A robot mower's body has an outer shell below and a bonnet on top. This visible cover closes the band between them, all the way round. Coordinates are x rearward from the nose, y from the middle, z from the lawn, in mm.

- Pass inside the shell's top edge, through (19.5, 0, 126), (326, 149, 196), (567, 0, 233), and under the bonnet's border, through (19, 0, 128.5), (312, 132.5, 235), (531, 0, 290.5).
- Stand on posts with 3.9 holes at (350, ±106, 234), (418, ±100, 243), (538, ±22, 230) and a pad at (62, ±42, 107).
- Let the handle's roots through, both sides: they fill y 89 to 107 at x 441, where they begin, and y 82 to 102 at x 490, and pass above the cover from x 514. The handle loads the posts below, not this cover.
- Carry two charge contacts at z 125.5: screws at (44, ±22), 3 mm locating holes at x 34, tabs 6.3 x 0.8 hanging down at x 51.
- Rain, knocks; 20,000 a year.

The cover is a closed ring that rises from nose to tail and carries little load, so a tough, unfilled plastic with a clean surface suits it: PC-ABS, injection moulded. Sunlight makes plain PC-ABS brittle, so the grade must be UV-stabilised and coloured with carbon black. I feed it from one gate on the lower edge, which the shell hides. The melt then has to run round the whole ring, so the wall is 3.5 mm.

Eight bosses hang from the skin to the posts and the pad, 7.4 mm across, with 2.8 mm pilots for 3.5 mm thread-forming screws from below. No screw shows. They end in the middle of the wall.

The handle's roots pass through two windows that stay clear of them, so a pull on the handle does not reach this cover.

At the nose, each charge contact lies on a flat seat. A 2.8 mm peg enters its locating hole and stops it turning while its screw is tightened. A slot 2.6 mm wide lets the 0.8 mm tab hang through, where its lead can be pushed on from below.

The part in build123d (millimetres):

```python
"""Upper deck."""

import math
from functools import cache
from itertools import accumulate
from build123d import *

UP = (0, 0, 1)
DECK_WALL = 3.5
DRAFT = 1
RIB_DRAFT = 0.6
BOSS = 7.4
PILOT = 2.8
SMALL_BOSS = 6
SMALL_PILOT = 2.3
DECK = [
    ((23, 0, 103), (24, 0, 112), (25.5, 0, 122), (70, 0, 124)),
    ((25, 40, 103), (26, 40, 112), (29, 39, 122), (71, 36, 124)),
    ((32, 76, 107), (35, 74, 116), (41, 70, 124.5), (72, 62, 127)),
    ((48, 106, 114), (53, 103, 122), (59, 99, 128.5), (75, 89, 131)),
    ((75, 132, 120), (79, 128, 127), (85, 123, 133), (92, 115, 136)),
    ((108, 151, 127), (110, 146, 134), (114, 140, 140), (117, 135, 142)),
    ((146, 158, 140), (146, 153, 147), (147, 147, 152), (148, 143, 154)),
    ((180, 156, 151), (180, 151.5, 159), (180, 147, 165), (180, 141, 168)),
    ((230, 155, 157), (230, 150, 171), (230, 143, 185), (229, 135, 191)),
    ((280, 153.5, 161), (279, 147, 187), (278, 133, 209), (276, 122, 217)),
    ((312, 150.5, 175), (310, 141, 207), (310, 122, 231), (308, 110, 239)),
    ((345, 144, 201), (342, 131, 228), (339, 114, 247), (337, 101, 252)),
    ((380, 133, 229), (378, 119, 245), (376, 104, 258), (375, 91, 261)),
    ((412, 123, 242), (411, 110, 254), (410, 96, 265), (410, 83, 268)),
    ((446, 115, 248), (445, 100, 257), (445, 86, 272), (444, 72, 274)),
    ((490, 108, 251), (488, 88, 257), (486, 76, 279), (483, 63, 281)),
    ((523, 100, 248), (515, 77, 257), (509, 65, 282), (503, 55, 283.5)),
    ((545, 83.5, 238.5), (532, 62, 254), (521, 50, 284), (513, 43, 285.5)),
    ((561, 48.5, 227), (540, 35, 251), (525, 27, 285), (516, 24, 286.5)),
    ((565, 0, 224.5), (541, 0, 250), (526, 0, 285.5), (517, 0, 287)),
]
DECK_SCREWS, DECK_NOSE_SCREW = [(350, 106, 234), (418, 100, 243), (538, 22, 230)], (62, 42, 107)
CONTACT_Y, CONTACT_SCREW_X, CONTACT_Z, CONTACT_PEG, CONTACT_PEG_HOLE = 22, 44, 125.5, -10, 3
CONTACT_THICK = 0.8
TAB_X = 7
TAB_WIDTH = 6.3


def lean(height, angle=DRAFT):
    return abs(height) * math.tan(math.radians(angle))


def pair(*solids):
    return [*solids, *(s.mirror(Plane.XZ) for s in solids)]


def grown(corners, grow):
    """The corners (u, v, radius) of an outline, moved outward by grow."""
    points = [Vector(c[0], c[1]) for c in corners]
    turn = math.copysign(1, sum(a.cross(b).Z for a, b in zip(points, points[1:] + points[:1])))
    moved = []
    for k, corner in enumerate(corners):
        before, after = (points[k] - points[k - 1]).normalized(), (points[(k + 1) % len(points)] - points[k]).normalized()
        at = points[k] + (before + after).cross(Vector(0, 0, turn)) * (grow / (1 + before.dot(after)))
        moved.append((at.X, at.Y, max(corner[2] + math.copysign(1, before.cross(after).Z * turn) * grow, 0.4) if len(corner) > 2 and corner[2] else 0))
    return moved


def rounded(corners, grow=0.0):
    """A closed outline through corners (u, v, radius), moved outward by grow."""
    corners = grown(corners, grow)
    points, runs = [Vector(u, v) for u, v, _ in corners], []
    for k, (at, (_, _, radius)) in enumerate(zip(points, corners)):
        before, after = (at - points[k - 1]).normalized(), (points[(k + 1) % len(points)] - at).normalized()
        half = math.acos(min(before.dot(after), 1)) / 2
        reach = radius * math.tan(half)
        runs.append([at - before * reach, at + (after - before).normalized() * (radius / math.cos(half) - radius), at + after * reach] if radius else [at])
    edges = []
    for run, following in zip(runs, runs[1:] + runs[:1]):
        edges += [Edge.make_three_point_arc(*run)] if len(run) == 3 else []
        edges.append(Edge.make_line(run[-1], following[0]))
    return Wire(edges)


def oblong(x, y, length, width, radius=0):
    return [(x + u * length / 2, y + v * width / 2, radius) for u, v in ((-1, -1), (1, -1), (1, 1), (-1, 1))]


def prism(corners, z0, z1, grow=0.0, draft=0.0):
    """An outline, grown by so much at z0, that narrows toward z1 by the draft angle."""
    start = rounded(corners, grow).moved(Pos(0, 0, z0))
    if not draft:
        return Solid.extrude(Face(start), (0, 0, z1 - z0))
    return Solid.make_loft([start, rounded(corners, grow - lean(z1 - z0, draft)).moved(Pos(0, 0, z1))], ruled=True)


def rod(start, way, d, length, end_d=None):
    at = Plane(start, z_dir=way)
    return Solid.make_cone(d / 2, end_d / 2, length, at) if end_d and end_d != d else Solid.make_cylinder(d / 2, length, at)


def boss(x, y, root, tip, d, draft=RIB_DRAFT):
    """A round boss, d across at its tip."""
    return rod((x, y, tip), (0, 0, root - tip), d, abs(root - tip), d + 2 * lean(root - tip, draft))


def pilot(x, y, mouth, end, d=PILOT, draft=RIB_DRAFT):
    """A cored hole for a thread-forming screw, d across at its mouth."""
    return boss(x, y, mouth, end, d - 2 * lean(end - mouth, draft), draft)


def less(solid, *tools):
    return solid.cut(*tools).solid()


def lines_of(rows):
    """The feature lines of a table with one row a station, from nose to tail on the right flank."""
    return [[Vector(*row[k]) for row in rows] for k in range(len(rows[0]))]


def stations(lines):
    steps = [sum((line[k + 1] - line[k]).length for line in lines) / len(lines) for k in range(len(lines[0]) - 1)]
    return [0, *accumulate(steps)]


def curve(line, at):
    """The spline through a feature line; it meets the centre plane squarely."""
    ends = [(line[1] - line[0]) / at[1], (line[-1] - line[-2]) / (at[-1] - at[-2])]
    ends = [way if abs(point.Y) > 0.01 else Vector(0, math.copysign(way.length, way.Y), 0) for way, point in zip(ends, (line[0], line[-1]))]
    return Edge.make_spline(line, ends, parameters=at, scale=False)


def normals(line, slopes):
    """The upward normals along a feature line, where the skin runs inboard by slopes."""
    ways = [Vector(0, 1, 0), *((b - p).normalized() + (p - a).normalized() for a, p, b in zip(line, line[1:], line[2:])), Vector(0, -1, 0)]
    return [slope.cross(way).normalized() for slope, way in zip(slopes, ways)]


def sunk(lines, depth):
    """The same feature lines, a wall's depth under the skin."""
    slopes = [[q - p for p, q in zip(a, b)] for a, b in zip(lines, lines[1:])]
    sides = [(normals(line, slopes[max(k - 1, 0)]), normals(line, slopes[min(k, len(slopes) - 1)])) for k, line in enumerate(lines)]
    return [[p - (m + n) * (depth / (1 + m.dot(n))) for p, m, n in zip(line, *side)] for line, side in zip(lines, sides)]


def moved_toward(line, target, distance, level=False):
    ways = [Vector(q.X - p.X, q.Y - p.Y, 0 if level else q.Z - p.Z) for p, q in zip(line, target)]
    return [p + way.normalized() * distance for p, way in zip(line, ways)]


def skin(bands, at):
    """Faces of both flanks. A band of two lines is a facet, one of more lines a smooth surface."""
    faces = []
    for band in bands:
        edges = [curve(line, at) for line in band]
        faces += [Face.make_surface_from_curves(*edges)] if len(band) == 2 else Shell.make_loft([Wire([e]) for e in edges]).faces()
    return pair(*faces)


def sewn(faces):
    solid = Solid(Shell(faces))
    return solid if solid.volume > 0 else Solid(solid.wrapped.Reversed())


def hung_bosses(faces, places, wall):
    """Screw bosses that hang from a sculpted skin down to (x, y, z); they end in the middle of its wall."""
    made = []
    for x, y, z in places:
        point, normal = max((hit for face in faces for hit in face.find_intersection_points(Axis((x, y, 0), UP))), key=lambda hit: hit[0].Z)
        normal = normal if normal.Z > 0 else -normal
        above = lambda depth: rod(point - normal * depth, normal, 160, 80)
        made.append(less(boss(x, y, point.Z + 15, z, BOSS), above(wall / 2), less(pilot(x, y, z, point.Z + 5), above(wall))))
    return pair(*made)


@cache
def deck_form():
    outer = lines_of(DECK)
    inner = sunk(outer, DECK_WALL)
    inner[-1] = moved_toward(inner[-1], [p + (p - q) for p, q in zip(outer[-1], outer[-2])], 0.3, level=True)
    return [outer[:3], outer[2:], [outer[3], inner[3]]], [[outer[0], inner[0]], inner[:3], inner[2:]], stations(outer)


def deck_openings():
    """Windows for the handle's roots, and slots for the charge contacts' tabs."""
    return pair(prism([(438, 87.5, 2), (487, 81, 100), (514, 75, 3), (514, 97.5, 3), (490, 102.5, 100), (438, 108.5, 2)], 300, 225, 1, DRAFT),
                prism(oblong(CONTACT_SCREW_X + TAB_X + CONTACT_THICK / 2, CONTACT_Y, 2.6, TAB_WIDTH + 2), CONTACT_Z, 117, 0, DRAFT))


@cache
def deck_bosses():
    upper, _, at = deck_form()
    return hung_bosses(skin(upper, at), [*DECK_SCREWS, DECK_NOSE_SCREW], DECK_WALL)


def contact_bosses():
    """Seats and pegs for the charge contacts, on the deck's nose."""
    x, y = CONTACT_SCREW_X, CONTACT_Y
    seat = prism(oblong(x + CONTACT_PEG / 2 + 0.5, y, 17, 8), 121, CONTACT_Z, 0, DRAFT)
    return pair(seat, boss(x, y, 121, 114, SMALL_BOSS, 2), boss(x + CONTACT_PEG, y, CONTACT_Z, CONTACT_Z + 1.5, CONTACT_PEG_HOLE - 0.2))


def contact_pilots():
    return [pilot(CONTACT_SCREW_X, y, CONTACT_Z + 1, 115.8, SMALL_PILOT) for y in (CONTACT_Y, -CONTACT_Y)]


upper, lower, at = deck_form()
with BuildPart() as deck:
    add(sewn(skin(upper + lower, at)))
    add(deck_bosses() + contact_bosses())
    add(deck_openings() + contact_pilots(), mode=Mode.SUBTRACT)

result = deck.part
```
